The rear bearing of a servo motor must be able to slide as the shaft grows, but its seat is in an aluminium housing that gets hot. Design the bush between the two.

Datum: the ledge at the bottom of the housing's 53 mm bore. A wave spring, 46.6 across, fills the first 2.2 mm and pushes with 90 N. The bearing's outer ring, 47 across and 14 wide, follows from 2.2 to 16.2. A brake's pilot enters the same bore and ends 17.7 from the ledge. The bearing is pushed in from that side.

The bearing carries 210 N across, at up to 3,000 rpm. The seat may reach 130 °C, and the bush must stay tight in the housing there. 6,000 a year.

Steel grows with the bearing ring. The bore still opens by about 0.035 at 130 °C, as the shrink fit relaxes, but bare aluminium would open by 0.06 and wear faster. C45 is turned from hollow bar and ground inside and out.

The outside is 53.09, which is 0.09 tight. Aluminium outgrows steel by 53 x 11.5e-6 = 0.0006 mm a kelvin, or 0.067 over 110 K, so about 0.02 is left at 130 °C.

The bore is ground to 47.065 before fitting. I expect the shrink to close it by 0.04 to 0.055, which leaves 0.01 to 0.025 of play for the ring; the first batch must be measured after fitting. The wall is 3 mm.

A length of 17.2 covers the spring and the whole ring, with 1 mm over, and stays 0.5 short of the brake's pilot. A 0.8 mm chamfer at that end leads the bearing in.

The part in FreeCAD (millimetres):

```python
"""Bearing bush.

z = 0 is the chamfered end, toward the brake; the end at z = 17.2 stands on the housing's ledge."""

import FreeCAD as App
import Part
from FreeCAD import Vector

REAR_BEARING = (20, 47, 14, 28.6)
BUSH_SEAT_D, BUSH_SHRINK, BUSH_PLAY, BUSH_L = 53, 0.09, 0.065, 17.2


def section(points):
    """Half a section through the axis, from (radius, z)."""
    corners = [Vector(r, 0, z) for r, z in points]
    return Part.Face(Part.makePolygon(corners + corners[:1]))


BUSH_D, BUSH_BORE, BUSH_EDGE, BUSH_LEAD = BUSH_SEAT_D + BUSH_SHRINK, REAR_BEARING[1] + BUSH_PLAY, 0.5, 0.8
BUSH_BORE_PATH = [(BUSH_BORE / 2 + BUSH_LEAD, 0), (BUSH_BORE / 2, BUSH_LEAD), (BUSH_BORE / 2, BUSH_L)]


def step(d, z, way, lead=0.5, long=0.5):
    """The chamfered start of a diameter at z."""
    return [(d / 2 - lead, z), (d / 2, z + way * long)]


bush = section([*BUSH_BORE_PATH, *step(BUSH_D, BUSH_L, -1, BUSH_EDGE, BUSH_EDGE), *step(BUSH_D, 0, 1, BUSH_EDGE, BUSH_EDGE)[::-1]]).revolve(Vector(0, 0, 0), Vector(0, 0, 1), 360)

result = bush
Part.show(result)
```
